The charging socket of a prosthetic arm sits near the elbow, where it meets door frames and table edges. This part surrounds the socket and finishes the opening.
- It sits in a round pocket of 19.3 mm in the elbow cuff. The pocket's floor is the datum.
- The socket is a cylinder of 8 mm diameter and 6 mm length. It is held by this part, and its face lies 4.4 mm above the floor. Its rear end reaches 1.6 mm down into an 8.2 mm hole through the floor, which is 2.4 mm thick there.
- A magnetic plug of 8 mm must find the socket by feel and seat on its face.
- It sees sweat, rain and sleeves that rub over it.
- 100 are needed a year.

A ring that is bonded into the pocket does the job. In PA12 it is printed face up, then smoothed and painted like the cuff around it.

The outside is 19 mm, which leaves 0.15 mm a side for the glue. The bore is 8.2 mm for the 8 mm socket. At 5 mm height the cap stands 0.6 mm above the socket's face, so the plug drops into a shallow recess; the hole's mouth is opened to 9 mm over the top 0.5 mm to lead it in. The outer edge is rounded by 2.8 mm so that sleeves and door frames slide off. A 0.5 mm chamfer below clears the pocket's corner. A ring groove, 0.6 mm wide and 0.5 mm deep, decorates the face.

The part in build123d (millimetres):

```python
"""Port cap."""

from build123d import *

BOSS_D, BOSS_HEIGHT = {"dial": 21, "button": 24, "port": 19}, 5  # diameters of the arm's three round caps, of which this is the port's, and their common height
CHARGE_SOCKET = (8, 6)
d = BOSS_D["port"]
bore = CHARGE_SOCKET[0] + 0.2
depth = BOSS_HEIGHT
hole = CHARGE_SOCKET[0] + 1

with BuildPart() as piece:
    Cylinder(d / 2, BOSS_HEIGHT, align=(Align.CENTER, Align.CENTER, Align.MIN))
    fillet(piece.edges().sort_by(Axis.Z)[-1], 2.8)
    chamfer(piece.edges().sort_by(Axis.Z)[0], 0.5)
    Hole(bore / 2, depth)
    with BuildSketch(Plane.XY.offset(BOSS_HEIGHT)):
        Circle(d / 2 - 3.1)
        Circle(d / 2 - 3.7, mode=Mode.SUBTRACT)
        Circle(hole / 2)
    extrude(amount=-0.5, mode=Mode.SUBTRACT)

result = piece.part
```
